Design the fixed housing of a robot forearm's roll joint, 400 a year. Measure z along the roll axis from the elbow's front face, with y up.

That face has eight M6 threads on a 147 mm circle, at 40° steps with the lowest place left free, and two 6 mm pins on 124 mm, one on each side, 10° above the horizontal. A crossed roller bearing, 110 × 135 × 12 mm, ends at z = 137 and is held by a cap, 162 mm across, in front of z = 135. An O-ring of 1.5 mm cord lies round the bearing, under the cap. A 100 × 110 × 6 mm shaft seal lies at z = 48 to 54. Between them a 125 mm wide gear turns in oil.

From below, at z = 76, comes a gearbox with a 60 mm pilot 49 mm long, a 72 mm square flange and four M5 screws on 75 mm. Its flange seats 122 mm under the axis, on a 1 mm shim. The forearm hangs on the bearing with about 220 N m; the drive peaks at 90 N m. A conduit holder needs an M6 thread facing down at x = −68, y = −83, z = 33. A 10 mm gauge post, for finding the joint's zero, points forward and is pressed 11 mm deep into a face at x = 0, y = −94, z = 122.5. A cable tie mount needs an M4 thread at z = 82, on a flat 78 mm from the axis and 30° below the +x side.

Two bores cross here, one for the hollow shaft and one for the gearbox. A cored sand casting in A356-T6 gives both roughly to size, and machining then finishes only seats and faces.

The body is 160 mm across and 135 mm long. Its 127 mm chamber leaves 1 mm round the gear. Bearing seat, chamber and seal seat are turned from the front in one holding, so they share an axis. The bearing seat is 10 mm deep, and the last 2 mm of the ring stand proud to centre the cap.

Eight plain holes run the full length, so long screws clamp cap, housing and elbow together. A ninth, threaded place holds the cap while the unit is still on the bench. A square neck carries the gearbox at y = −121, which leaves room for the shim that sets the gear mesh. Filler and drain threads enter the oil chamber, and a side lug carries the conduit holder.

CAD program (CadQuery, mm):

```python
"""A4 housing."""

import math
import cadquery as cq

DRAFT, STOCK, GABLE = 1.5, 3, 4  # on castings; GABLE is the stock at the parting, on a face across it
LEAD_IN, BLEND = 0.5, 5
SLIP = 0.04
GROUND_SHIM = 1
BEARING_PROUD = 2  # a crossed roller bearing stands out of its seat and centres its cap
PITCH = {3: 0.5, 4: 0.7, 5: 0.8, 6: 1, 8: 1.25, 10: 1.5, 12: 1.75, 16: 2}  # ISO 261
CLEARANCE = {3: 3.4, 4: 4.5, 5: 5.5, 6: 6.6, 8: 9, 10: 11, 12: 13.5, 20: 22}  # ISO 273
ROLL_MOTOR_SQUARE, ROLL_MOTOR_CIRCLE, ROLL_MOTOR_SCREW = 72, 75, 5
CAP_RECESS = (0.9, 1.9)
OIL_PLUG_D = 10
PORT_DEPTH = 13
GAUGE_REACH = 25
SPOT_D = 20
POST_D = 10
POST_LENGTH = 56
POST_SUNK = 11
HOLDER_WIDTH = 52
A4_R = 80
ARM_TIE = (-30, 82)  # the cable tie mount: angle, height
A4_LENGTH, A4_APEX, A4_DROP = 135, 76, 122  # the motor hangs under the apex of the bevel gears
A4_PINION_SPAN = (54, 72)
A4_BEARING_OUTSIDE, A4_BEARING_WIDTH = 135, 12
A4_REAR_SEAL_OUTSIDE, A4_REAR_SEAL_WIDTH = 110, 6
A4_CHAMBER = 127
A4_CHAMBER_Z = 54
A4_TIE_CIRCLE = 147
A4_TIE_COUNT = 9
A4_DOWEL_CIRCLE = 124
A4_DOWEL_ANGLES = (10, 170)
A4_PINION_ROOM = 40
GEARBOX_D = 60
GEARBOX_LENGTH = 49
A4_PORT_PLACES, POST_BOSS = [(50, 100), (-30, 60)], 22  # filler and drain: angle, height
A4_CAP_THICK = 18
A4_GAP = 1.5
A4_FLANGE_THICK = 22
A4_LUG_R = 94
ELBOW_HOLDER = (-68, -83, 33)
HOLDER_LUG = (42, 13)
EXTENSION_Z = A4_LENGTH + A4_CAP_THICK + A4_GAP + A4_FLANGE_THICK
TUBE_FLANGE_THICK = 16


def polar(radius, angle):
    return radius * math.cos(math.radians(angle)), radius * math.sin(math.radians(angle))


def circle_of(diameter, count, first=0):
    return [polar(diameter / 2, first + 360 * k / count) for k in range(count)]


def radial(radius, angle, height):
    """A plane that touches a cylinder round Z; its x runs along the cylinder."""
    return cq.Plane(origin=(*polar(radius, angle), height), xDir=(0, 0, 1), normal=(*polar(1, angle), 0))


def plate(width, height, corner):
    return cq.Sketch().rect(width, height).vertices().fillet(corner)


def pad(sketch, height, edge, at=(0, 0)):
    """Extrudes a sketch from the YZ plane; it narrows by the draft, and its far edge is rounded."""
    return (
        cq.Workplane("YZ", origin=(0, *at))
        .placeSketch(sketch)
        .extrude(height, taper=DRAFT)
        .faces(">X")
        .edges()
        .fillet(edge)
    )


def ridge(sketch, half, edge, at=(0, 0)):
    """A pad to both sides of a parting plane, drafted each way."""
    return pad(sketch, half, edge, at).mirror("YZ", union=True)


def drilled(plane, points, d, depth):
    return cq.Workplane(plane).pushPoints(points).circle(d / 2).extrude(-depth)


def tapped(plane, points, d, depth):
    """Under a blind thread the core hole goes three pitches further."""
    core = round(d - PITCH[d] + 0.01, 1)
    return drilled(plane, points, d, depth).union(drilled(plane, points, core, depth + 3 * PITCH[d]))


A4_CAP_SCREW, *A4_TIES = circle_of(A4_TIE_CIRCLE, A4_TIE_COUNT, -90)
A4_DOWELS = [polar(A4_DOWEL_CIRCLE / 2, angle) for angle in A4_DOWEL_ANGLES]
A4_FRONT = cq.Plane(origin=(0, 0, A4_LENGTH), xDir=(1, 0, 0), normal=(0, 0, 1))
GEARBOX_Y = GROUND_SHIM - A4_DROP
GEARBOX_FACE = cq.Plane(origin=(0, GEARBOX_Y, A4_APEX), xDir=(0, 0, 1), normal=(0, -1, 0))
A4_POST_Z = EXTENSION_Z + TUBE_FLANGE_THICK - GAUGE_REACH - POST_LENGTH + POST_SUNK
ARM_TIE_FACE = radial(A4_R - 2, *ARM_TIE)
ELBOW_HOLDER_FACE = cq.Plane(origin=ELBOW_HOLDER, xDir=(1, 0, 0), normal=(0, -1, 0))

# the casting
half = ROLL_MOTOR_SQUARE / 2 + 1
foot, (lug_x, lug_y, lug_z), (wide, thick) = GEARBOX_Y - STOCK, ELBOW_HOLDER, HOLDER_LUG
neck = (
    cq.Sketch()
    .polygon([
        (-40, A4_APEX - half),
        (-40, A4_LENGTH),
        (-A4_R - 14, A4_APEX + half),
        (foot, A4_APEX + half),
        (foot, A4_APEX - half),
        (-40, A4_APEX - half),
    ])
    .vertices(">X").fillet(8).reset()
    .vertices("<X").fillet(4).reset()
    .vertices(cq.selectors.NearestToPointSelector((-A4_R - 14, A4_APEX + half, 0))).fillet(30).reset()
)
housing = (
    cq.Workplane("XY")
    .circle(A4_R)
    .extrude(A4_LENGTH)
    .union(ridge(neck, half, 3))
    .edges(cq.selectors.BoxSelector((-45, -84, 30), (45, -65, 130), boundingbox=True))
    .fillet(BLEND)
)
holder_lug = pad(plate(thick + GABLE, wide, 5), wide / 2 - 3 - lug_x, 2, (lug_y + (thick - GABLE) / 2, lug_z))
post_boss = ridge(
    plate(2 * POST_BOSS, 2 * POST_BOSS, 3), POST_BOSS / 2, 2, (POST_BOSS / 2 - A4_LUG_R, A4_POST_Z - POST_BOSS)
)
housing = housing.union(holder_lug.mirror("YZ")).union(post_boss)

# the machined faces
housing = (
    housing
    .cut(cq.Workplane(GEARBOX_FACE).rect(3 * half, 3 * half).extrude(2 * STOCK))
    .cut(cq.Workplane(ARM_TIE_FACE).circle(SPOT_D / 2).extrude(3))
    .cut(cq.Workplane(ELBOW_HOLDER_FACE).circle(HOLDER_WIDTH / 2).extrude(STOCK))
)

# the stepped bores
recess_r = A4_BEARING_OUTSIDE / 2 + CAP_RECESS[1]
recess_z = A4_LENGTH - CAP_RECESS[0]
bearing_r = (A4_BEARING_OUTSIDE + SLIP) / 2
bearing_z = A4_LENGTH - A4_BEARING_WIDTH + BEARING_PROUD
seal_r = A4_REAR_SEAL_OUTSIDE / 2
seal_z = A4_CHAMBER_Z - A4_REAR_SEAL_WIDTH
a4_seat = (
    cq.Workplane("XZ")
    .polyline([
        (0, A4_LENGTH),
        (recess_r, A4_LENGTH),
        (recess_r, recess_z),
        (bearing_r + LEAD_IN, recess_z),
        (bearing_r, recess_z - LEAD_IN),
        (bearing_r, bearing_z),
        (A4_CHAMBER / 2, bearing_z),
        (A4_CHAMBER / 2, A4_CHAMBER_Z),
        (seal_r + LEAD_IN, A4_CHAMBER_Z),
        (seal_r, A4_CHAMBER_Z - LEAD_IN),
        (seal_r, seal_z),
        (seal_r - STOCK, seal_z),
        (seal_r - STOCK, 0),
        (0, 0),
    ])
    .close()
    .revolve(360, (0, 0), (0, 1))
)
pinion_depth = A4_DROP - A4_PINION_SPAN[0] - 5
gearbox_seat = (
    cq.Workplane("XY", origin=(0, GEARBOX_Y, A4_APEX))
    .polyline([
        (0, 0),
        (GEARBOX_D / 2 + 1, 0),
        (GEARBOX_D / 2, 1),
        (GEARBOX_D / 2, GEARBOX_LENGTH),
        (A4_PINION_ROOM / 2, GEARBOX_LENGTH),
        (A4_PINION_ROOM / 2, pinion_depth),
        (0, pinion_depth),
    ])
    .close()
    .revolve(360, (0, 0), (0, 1))
)
housing = housing.cut(a4_seat).cut(gearbox_seat)

# the holes
housing = (
    housing
    .cut(tapped(GEARBOX_FACE, circle_of(ROLL_MOTOR_CIRCLE, 4, 45), ROLL_MOTOR_SCREW, 16))
    .cut(drilled(A4_FRONT, A4_TIES, CLEARANCE[6], A4_LENGTH))
    .cut(tapped(A4_FRONT, [A4_CAP_SCREW], 6, 14))
    .cut(cq.Workplane("XY").pushPoints(A4_DOWELS).circle(6 / 2).extrude(10))
    .cut(drilled(ELBOW_HOLDER_FACE, [(0, 0)], 6, HOLDER_LUG[1]))
    .cut(tapped(ARM_TIE_FACE, [(0, 0)], 4, 8))
    .cut(cq.Workplane("XY", origin=(0, -A4_LUG_R, A4_POST_Z)).circle(POST_D / 2).extrude(-POST_SUNK - 1))
)

# a thread for an oil plug, and the passage behind it
for place in A4_PORT_PLACES:
    face = radial(A4_R, *place)
    thread = drilled(face, [(0, 0)], OIL_PLUG_D, PORT_DEPTH)
    passage = drilled(face, [(0, 0)], OIL_PLUG_D - 1, A4_R - A4_CHAMBER / 2 + 2)
    housing = housing.cut(thread.union(passage))

result = housing
```
